A linear servo bends a robot thumb by pushing and pulling a 2.5 mm hardened cross pin, and this part joins the two. The push rod ends in an M3 stud 4 mm long, whose shoulder lies 23 mm behind the pin's axis. On the pin, between the arms of the part, sit the thumb's lug and two links, 15.5 mm wide together. The room across is 24 mm, but only 20.4 mm in the mouth of the thumb's housing, through which the part's front end passes. The servo stalls at 150 N. When the open thumb is pushed back, two stops at 7.85 to 10 mm either side of the centre line must meet the part's rear face, 23 mm behind the pin. It should be slim, since it runs close behind the thumb's frame. The two links lead back from the pin at a slant, and with the thumb open their edges are only 1.8 mm from the push rod's axis at 18 mm behind the pin. One thousand a year.

The load comes in at the centre and has to leave on both sides of a 15.5 mm stack, so this is a wide fork. I mill it from 7075-T6 as a blade 3 mm thick and 19.6 mm wide, with 15.7 mm between its arms. Each arm is 1.95 mm thick and carries 75 N, about 21 MPa beside its eye.

The bridge is 5 mm long. In the middle it thickens to 5 mm round the M3 thread, which runs right through and takes the whole stud. There the bending is at most 150 N x 17.7 mm / 4 = 660 N mm, or about 80 MPa beside the thread, well within the alloy. The bridge keeps its full width and a square back, so its outer ends meet the two stops. The eyes are bored to 2.53 mm, for 0.03 mm of play on the pin.

The model, in OpenSCAD:

```openscad
// Thumb clevis.

$fn = 96;

PIN_D = 2.5;
RUN = 0.03;
PIN_EYE = PIN_D + RUN;
CLEVIS_L = 23;
BARREL_L = 5;
BARREL_D = 5;
LINK_EYE = 2.2;
LUG_HALF = 3.95;
RAIL_IN = 7.85;
CLEVIS_HALF = 9.8;
CLEVIS_T = 3;
eps = 0.01;

// Extrudes an outline in x and z to both sides.
module across(half) {
    rotate([90, 0, 0])
        linear_extrude(height = 2 * half, center = true)
            children();
}

// A through hole along y with a lead-in at both mouths.
module cross_bore(d, half, lead) {
    rotate([90, 0, 0])
        rotate_extrude()
            polygon([
                [0, -half - eps],
                [d / 2 + lead, -half - eps],
                [d / 2 + lead, -half],
                [d / 2, -half + lead],
                [d / 2, half - lead],
                [d / 2 + lead, half],
                [d / 2 + lead, half + eps],
                [0, half + eps]
            ]);
}

module clevis_outline() {
    translate([-CLEVIS_L, -CLEVIS_T / 2])
        square([CLEVIS_L, CLEVIS_T]);
    hull() {
        circle(r = LINK_EYE);
        polygon([[-4, -CLEVIS_T / 2], [0, 0], [-4, CLEVIS_T / 2]]);
    }
}

module clevis() {
    difference() {
        union() {
            across(CLEVIS_HALF)
                clevis_outline();
            across(LUG_HALF)
                translate([-CLEVIS_L, -BARREL_D / 2])
                    square([BARREL_L, BARREL_D]);
        }
        translate([BARREL_L - CLEVIS_L, -RAIL_IN, -5])
            cube([9 + CLEVIS_L - BARREL_L, 2 * RAIL_IN, 10]);
        translate([-CLEVIS_L - eps, 0, 0])
            rotate([0, 90, 0])
                cylinder(d = 3, h = BARREL_L + 2 * eps);
        cross_bore(PIN_EYE, CLEVIS_HALF, 0.1);
    }
}

clevis();
```
